Inside a headphone's head pad, a filling must spread the weight on the crown and leave a cable free to move. Radii are from the centre of the band's crown arc, angles from its top.

- Band face at radius 74, with a 13 mm wide steel strip standing out to 73.9.
- Rubber skin: its inside has a radius of 74.5 about a point 8 mm below the datum. Its sides are 30 mm apart at the band and 29 mm at the floor, with 2 mm corners. It runs to 49° each way.
- Cable: 1.6 mm thick, in flat waves centred on radius 72.8 and swinging 6 mm to each side, out to 41°. The waves stretch and close whenever the band's length is set.
- Load: 3 N from the head.
- Yearly need: 50,000.

The room is curved and shallower towards its ends, so a strip cut from sheet would not fill it. The filling is foam, moulded to shape: 7.4 mm thick at the top and 6.2 mm at its ends, 34° each way. Its sides and floor follow the skin.

The cable must slide, so the band side has a channel along the whole length. It is 16 mm wide at its mouth, 15 mm at its floor and 2.2 mm deep. The waves take up 13.6 mm with the cable's own thickness, which leaves at least 0.7 mm at each side. Below the cable 0.3 mm stays free, and the steel strip and the band close the channel above.

Under the channel 5.2 mm of foam remains at the top of the head, so the wearer does not feel the cable. Full-height foam on both sides of the channel carries the load to the band.

CAD program (CadQuery, mm):

```python
"""Pad foam. Its channel holds the waves of the cable.
The origin is the top of the band's outer face, 76 mm above the centre of the crown arc; x points up, away from the head, and z across the band"""

import cadquery as cq

WIDTH, PLATE, DEPTH, CORNER, WALL = 32, 2, 8, 2.5, 1.5
CROWN_R = 76
PAD_ARC = 49
PAD_DEPTH, PAD_R, SKIN, FOAM_ARC = 10.5, 73.5, 1, 34
SPRING_T = 0.6
SPRING_FACE = WALL + SPRING_T


def section(depth0, half0, depth1, half1, radius=0):
    """A section across the band, with round corners at depth1."""
    points = [(-depth1, -half1), (-depth1, half1), (-depth0, half0), (-depth0, -half0)]
    profile = cq.Sketch().polygon(points + points[:1])
    if radius:
        profile = profile.vertices("<X").fillet(radius).reset()
    return profile


def curved(profile, radius, start, end):
    return (
        cq.Workplane("XZ")
        .placeSketch(profile)
        .revolve(end - start, (-radius, 0, 0), (-radius, 1, 0))
        .rotate((-radius, 0, 0), (-radius, 0, 1), start)
    )


def pad_body(skin, depth, arc):
    """The head pad less a skin, from this depth inward."""
    profile = section(-4, WIDTH / 2 + 0.2 - skin, DEPTH - skin, WIDTH / 2 - 0.6 - skin, CORNER + 0.5 - skin)
    return (
        curved(profile, PAD_R + DEPTH, -55, 55)
        .translate((-PAD_DEPTH + DEPTH, 0, 0))
        .intersect(curved(section(depth, WIDTH, 2 * PAD_DEPTH, WIDTH), CROWN_R, -arc, arc))
    )


foam = pad_body(SKIN, SPRING_FACE, FOAM_ARC).cut(
    curved(section(PLATE, 8, SPRING_FACE + 2.2, 7.5, 1), CROWN_R, -PAD_ARC, PAD_ARC)
)

result = foam
```
